In an ion gauge the central pin and its insulator must be hidden from the hot grid. Otherwise X-rays strike the thick pin and evaporated metal coats the ceramic. Design the earthed cover.

It stands in a round recess of the steel header, 16.1 mm across and 0.2 deep; heights are from the recess floor. Inside it are a metal cap 7.25 mm across, up to 19.4 mm, and the pin, up to 24.5 mm. A 0.1 mm wire on the pin's tip continues along the axis. Outside, live caps come in to a radius of 9.07 mm, and grid wires to 9.1 mm from 26 mm upward. The grid's end lies across at 32.9 mm. Keep 1 mm from all live metal. It is used in ultra-high vacuum and baked at 450 °C. No gas may be trapped. 1,500 a year.

A can drawn from 0.4 mm 304L strip does this in one piece, with no seam and clean in vacuum. It is 13 mm across outside. That leaves about 2.5 mm to the cap inside and 2.57 to the live caps outside, so the gaps are nearly even.

It is 28.7 mm high: the top clears the pin's tip by 3.8 mm and the grid's end by about 4.2. The wire leaves through a 3 mm hole, which gives it 1.45 mm all round but shows little of the pin. The hole also vents the can.

A foot 16 mm across sits in the recess, centres the can and offers an edge to tack to earth. Tacks, rather than a closed weld, let gas out under the foot. The depth is over twice the diameter, so it takes several draws with annealing between. Inside bends of 0.8 mm, two thicknesses, suit that.

The part in FreeCAD (millimetres):

```python
"""Shield."""

import math

import FreeCAD as App
import Part
from FreeCAD import Vector

HEADER_Z = -3.5
SHIELD_D, SHIELD_Z, SHIELD_T, SHIELD_BEND, SHIELD_HOLE, SHIELD_FOOT_D = 13, 25, 0.4, 0.8, 3, 16
SHIELD_SEAT = 0.2  # centres the foot on the header
SHIELD_H = SHIELD_Z - HEADER_Z + SHIELD_SEAT


def bend_points(centre, radius, start, end):
    """Start, middle and end of an arc in the XZ plane, angles in degrees from +x."""
    angles = [math.radians(a) for a in (start, (start + end) / 2, end)]
    return [centre + Vector(radius * math.cos(a), 0, radius * math.sin(a)) for a in angles]


wall, foot, top = (SHIELD_D - SHIELD_T) / 2, SHIELD_T / 2, SHIELD_H - SHIELD_T / 2

# Bends, around the half section
middle = SHIELD_BEND + SHIELD_T / 2
foot_centre = Vector(wall + middle, 0, foot + middle)
top_centre = Vector(wall - middle, 0, top - middle)
foot_under = bend_points(foot_centre, SHIELD_BEND + SHIELD_T, 270, 180)
top_under = bend_points(top_centre, SHIELD_BEND, 0, 90)
top_over = bend_points(top_centre, SHIELD_BEND + SHIELD_T, 90, 0)
foot_over = bend_points(foot_centre, SHIELD_BEND, 180, 270)

# Ends of the sheet, at the foot's rim and at the hole
rim_low = Vector(SHIELD_FOOT_D / 2, 0, 0)
rim_high = Vector(SHIELD_FOOT_D / 2, 0, SHIELD_T)
hole_low = Vector(SHIELD_HOLE / 2, 0, SHIELD_H - SHIELD_T)
hole_high = Vector(SHIELD_HOLE / 2, 0, SHIELD_H)

profile = Part.Wire([
    Part.makeLine(rim_low, foot_under[0]),
    Part.Arc(*foot_under).toShape(),
    Part.makeLine(foot_under[2], top_under[0]),
    Part.Arc(*top_under).toShape(),
    Part.makeLine(top_under[2], hole_low),
    Part.makeLine(hole_low, hole_high),
    Part.makeLine(hole_high, top_over[0]),
    Part.Arc(*top_over).toShape(),
    Part.makeLine(top_over[2], foot_over[0]),
    Part.Arc(*foot_over).toShape(),
    Part.makeLine(foot_over[2], rim_high),
    Part.makeLine(rim_high, rim_low),
])

result = Part.Face(profile).revolve(Vector(0, 0, 0), Vector(0, 0, 1), 360)
Part.show(result)
```
